This is the skin of a filter-room door. Datum is the door's centre on its outer face, which stands 24.5 mm from the cabinet wall. The opening is 602 x 801 mm, with a sealing edge 16 mm proud of the wall; 10 mm foam between edge and skin should be squeezed by about 30%. Hinge leaves bear on the side edge 330 mm from centre, with M5 screws 12 mm behind the outer face at 343.5 and 363.5 mm, up and down. Two latches with 22 mm threaded bodies, flattened to 20 mm, sit 275 mm to the other side at 270 mm up and down. A 15 mm square tube inside the hinge edge and two cross stiffeners are welded in. Suction pulls with 1.1 kN. The next door starts 444 mm below centre, and the free side has 342 mm. 240 a year.

The skin has to be flat, stiff at its edges and cheap to form, so it is a shallow pan of 1.5 mm DC01, laser cut and folded on four sides. That thickness leaves 24.5 - 16 - 1.5 = 7 mm for the foam, which is the 30% asked for.

At 660 x 851 mm the pan laps the opening by 25 to 29 mm, room for the gasket inside its lips. The lips are 22 mm deep. They cover the hinge tube, which ends 19.5 mm behind the face, and stay 2.5 mm off the wall so that only the foam touches.

The upper and lower lips close the corners, which are then welded. Latch holes are 22.5 mm with flats 20.2 mm apart, so the latch bodies cannot turn. Four 5.5 mm holes in the hinge lip pass the leaf screws, whose heads sit in the tube behind.

CAD program (OpenSCAD, mm):

```openscad
// Upper door.

$fn = 96;

CORNER_GAP = 0.2;
SLIP = 0.2;
DOOR_W = 660;
DOOR_T = 1.5;
DOOR_LIP = 22;
DOOR_PROUD = 24.5;
DOOR_Z = [765, 1616];
DOOR_H = DOOR_Z[1] - DOOR_Z[0];
HINGE_INSET = 72;
HINGE_RISE = 17.5;
HINGE_DOOR_SCREW = 10;
HINGE_SCREW_DROP = 5;
HINGE_AT = [HINGE_INSET - DOOR_H / 2, DOOR_H / 2 - HINGE_INSET];
LEAF_SCREWS = [for (v = HINGE_AT, k = [-1, 1]) v + k * HINGE_DOOR_SCREW];
LEAF_SCREW_DEPTH = DOOR_PROUD - HINGE_RISE + HINGE_SCREW_DROP;
LATCH_X = 275;
LATCH_AT = [-270, 270];
LATCH_HOLE = 22.5;
LATCH_FLATS = 20;
CLEAR = 5.5; // M5
SIDES = [-1, 1];
eps = 0.01;

// A rectangle on y = 0 with its two lower corners rounded.
module outline(w, h, r) {
    hull() {
        for (s = SIDES)
            translate([s * (w / 2 - r), r]) circle(r);
        translate([-w / 2, r]) square([w, h - r]);
    }
}

// The section of a sheet folded up at both ends. Inside radii are one thickness.
module folded(w, h, t) {
    difference() {
        outline(w, h, 2 * t);
        translate([0, t]) outline(w - 2 * t, h - t + eps, t);
    }
}

// Round holes along x through all that lies within reach of the plane at x.
module drill(x, places, d, reach = 10) {
    for (p = places)
        translate([x, p[0], p[1]])
            rotate([0, 90, 0])
                cylinder(d = d, h = 2 * reach, center = true);
}

// A floor on z = 0 with four folded sides; those across y close the corners.
module tray(w, l, h, t) {
    rotate([90, 0, 0])
        linear_extrude(l - 4 * t, center = true) folded(w, h, t);
    rotate([90, 0, 90])
        linear_extrude(w - 4 * t, center = true) folded(l, h, t);

    // above the bend
    translate([0, 0, 2 * t])
        linear_extrude(h - 2 * t)
            for (s = SIDES) {
                translate([0, s * (l - t) / 2])
                    square([w, t], center = true);
                translate([s * (w - t) / 2, 0])
                    square([t, l - 2 * (t + CORNER_GAP)], center = true);
            }
}

module latch_holes(places) {
    for (p = places)
        translate([p[0], p[1], -eps])
            linear_extrude(DOOR_T + 2 * eps)
                intersection() {
                    circle(d = LATCH_HOLE);
                    square(LATCH_FLATS + SLIP, center = true);
                }
}

difference() {
    tray(DOOR_W, DOOR_H, DOOR_LIP, DOOR_T);
    latch_holes([for (v = LATCH_AT) [LATCH_X, v]]);
    drill(-DOOR_W / 2, [for (v = LEAF_SCREWS) [v, LEAF_SCREW_DEPTH]], CLEAR);
}
```
